The right half of a kiosk's roof sign is a glowing panel on a dark acrylic back plate. It stands for a five-letter word, seen from across a hall.

The datum is the centre of the light strip behind it; x runs right, z up.

- The strip is 300 mm long and shines forward through a slot in the back plate, 314 x 12 mm, along x. The panel must cover the slot.
- The back plate offers x -296 to 275 and z -68 to 107. At least 10 mm of it must stay visible around the outside.
- Threaded holes at (-210, -10) and (220, -10) must be hidden.
- A neighbouring panel is bounded by an arc of radius 62 about (-247, 152) and a straight edge from (-400, -112) to (-242, 115). Keep 5 mm away.
- No screws may show on the front.
- Indoors, wiped clean; 200 a year.

With one strip for the whole word, separate letters would leave some of them dark. I run five rounded lobes together into one panel, joined by a band along the strip. The outer contour alone suggests the letters: a round first lobe, two upright blocks, a tapered one and a last one with a notch in its top.

The panel is 541 mm long and 145 mm high. That leaves 15 mm of dark back plate outside it and nearly 8 mm to the neighbouring arc. It covers the slot and both threaded holes.

Tinted opal acrylic hides the slot and the holes behind it. At 12 mm thick, though, it doesn't carry the light to the edges: light that enters a flat face leans at most 42° inside, which takes it 11 mm sideways, and the dark plate swallows most of what scatters further. The rim lies up to 124 mm from the slot, so the slot alone would leave the contour dark. The rear face therefore has a milled groove 8 mm wide and 3 mm deep, centred 10 mm inside the contour all round and somewhat wider at the notches between the lobes. It takes a bendable LED strip 6 mm wide that sticks on the back plate. The contour is 6 mm from the groove's edge, and in the 9 mm of acrylic left over the groove light gets 8 mm sideways, so it reaches the rim. I ask the back plate's designer for a 6 mm hole at (-26, 76) for the strip's leads; there they come out above the sheet that carries the plate, which needs no hole of its own. The cement seals the strip in: it has to be lit once before the panel goes on, and if it fails later, the plate is replaced together with this panel and the sign's two others, which are cemented to it as well. Middle and rim will still differ in brightness, and the fields between groove and slot, up to 110 mm across in the first lobe, stay dim. The lit contour has to carry the word, so the first sign needs a look in the dark. Laser cutting follows any contour and leaves a clear edge. The flat rear face is cemented to the acrylic back plate, so no screw shows.

The model, in CadQuery:

```python
"""Sign right light, in the kiosk's coordinates: the strip's centre, the brief's datum, is at x 810, z 1900; y runs back, and the panel's rear face is at y 95."""

import math
import cadquery as cq

GLOW_T = 12
GROOVE, GROOVE_DEPTH = (6, 14), 3  # its two edges, measured in from the contour
SIGN_Y = 110
SIGN_BACK_T = 15


def rear_face():
    return cq.Workplane("XZ", origin=(0, SIGN_Y - SIGN_BACK_T, 0))


def outline(depth, *corners):
    """A plate through corners (x, z) or (x, z, radius), extruded forward from the rear face."""
    marks = []
    for i, corner in enumerate(corners):
        p, before, after = (cq.Vector(*c[:2]) for c in (corner, corners[i - 1], corners[(i + 1) % len(corners)]))
        a, b, r = (before - p).normalized(), (after - p).normalized(), corner[2] if len(corner) > 2 else 0
        half = math.acos(max(-1, min(1, a.dot(b)))) / 2
        if r > 0:
            marks.append((p + a * (r / math.tan(half)), p + (a + b).normalized() * (r / math.sin(half) - r), p + b * (r / math.tan(half))))
        else:
            marks.append((p, None, p))
    first = marks[0][2]
    profile = rear_face().moveTo(first.x, first.y)
    for start, middle, end in marks[1:]:
        profile = profile.lineTo(start.x, start.y)
        if middle is not None:
            profile = profile.threePointArc(middle, end)
    start, middle, end = marks[0]
    if middle is not None:
        profile = profile.lineTo(start.x, start.y).threePointArc(middle, end)
    return profile.close().extrude(depth)


def rect(depth, u0, u1, v0, v1, r=0):
    return outline(depth, (u0, v0, r), (u1, v0, r), (u1, v1, r), (u0, v1, r))


def sign_right(g, depth):
    last = outline(depth, (918 - g, 1853 - g, 22 + g), (1070 + g, 1853 - g, 22 + g), (1070 + g, 1992 + g, 30 + g), (1014 - g / 2, 1992 + g, 16 + g), (990, 1961 + 1.6 * g, 4),
                   (966 + g / 2, 1992 + g, 16 + g), (918 - g, 1992 + g, 22 + g))
    return (
        rear_face().moveTo(599, 1917).circle(70 + g).extrude(depth)
        .union(rect(depth, 625 - g, 742 + g, 1851 - g, 1983 + g, 26 + g))
        .union(rect(depth, 730 - g, 838 + g, 1852 - g, 1986 + g, 24 + g))
        .union(outline(depth, (808 - 1.4 * g, 1851 - g, 16 + g), (952 + 1.4 * g, 1851 - g, 16 + g), (904 + 0.7 * g, 1990 + g, 24 + g), (856 - 0.7 * g, 1990 + g, 24 + g)))
        .union(last)
        .union(rect(depth, 610, 940, 1864 - g, 1975 + g))
    )


def rim_groove():
    """For the light strip along the contour; the rectangle closes the gaps beside the tapered lobe's foot."""
    near, far = GROOVE
    core = sign_right(-far, GROOVE_DEPTH).union(rect(GROOVE_DEPTH, 816, 944, 1869, 1900))
    return sign_right(-near, GROOVE_DEPTH).cut(core)


result = sign_right(0, GLOW_T).cut(rim_groove())
```
